The rotor of an eight-pole servo motor carries its magnets on a stack of these sheets.

What it has to suit, measured from the shaft's centre:
- Knurled shaft seat, 20.02 mm
- Two rows of eight arc magnets, inner radius 15.2 mm, with 1.6 mm between neighbours; each row lies on half of a 51.8 mm stack
- The rows must sit 7.5° apart, to cancel cogging
- Magnets are glued on by hand or robot and need locating round the rim
- The stator's sheets, stamped in the same plant, each leave a 38 mm disc from their bore
- Up to 5,000 rpm and 7.91 N m
- 2.96 million sheets a year, with no mixing of left and right types on the line

The sheet is 31.9 mm over its ribs, so it fits inside the 38 mm disc that the stator leaves. A compound die takes those discs, and the rotor needs no strip of its own. That makes it 0.35 mm M270-35A, 74 sheets to a row.

The rim is 30.3 mm, which leaves 0.05 mm for glue under the magnets. Eight ribs, 1.4 mm wide and 0.8 high, stand in the 1.6 mm gaps and space the magnets to within 0.1 mm a side. The bore is 20 mm, a press fit on the knurl.

One sheet makes both rows. Its two 2 mm stacking holes lie on a 12.6 mm radius, 3.75° off the middle of a pole. Turned over on the same stacking pins, a sheet moves its poles 3.75° the other way, so the rows end up 7.5° apart without a second die.

CAD program (CadQuery, mm):

```python
"""Rotor lamination."""

import math
import cadquery as cq

TEETH = 12
SHEET = 0.35
POLES = 8
CORE_D = 30.3
CORE_BORE = 20
RIB_W = 1.4
RIB_H = 0.8
STACKING_AT, STACKING_HOLE = 12.6, 2
ROW_TURNS = [side * 90 / math.lcm(TEETH, POLES) for side in (-1, 1)]

ribs = (
    cq.Workplane("XY")
    .polarArray(CORE_D / 2, 180 / POLES, 360, POLES)
    .rect(2 * RIB_H, RIB_W)
    .extrude(SHEET)
    .edges("|Z")
    .fillet(0.3)
)

lamination = (
    cq.Workplane("XY")
    .circle(CORE_D / 2)
    .extrude(SHEET)
    .union(ribs)
    .faces(">Z")
    .workplane(origin=(0, 0, 0))
    .hole(CORE_BORE)
    .polarArray(STACKING_AT, ROW_TURNS[0], 360, 2)
    .hole(STACKING_HOLE)
)

result = lamination
```
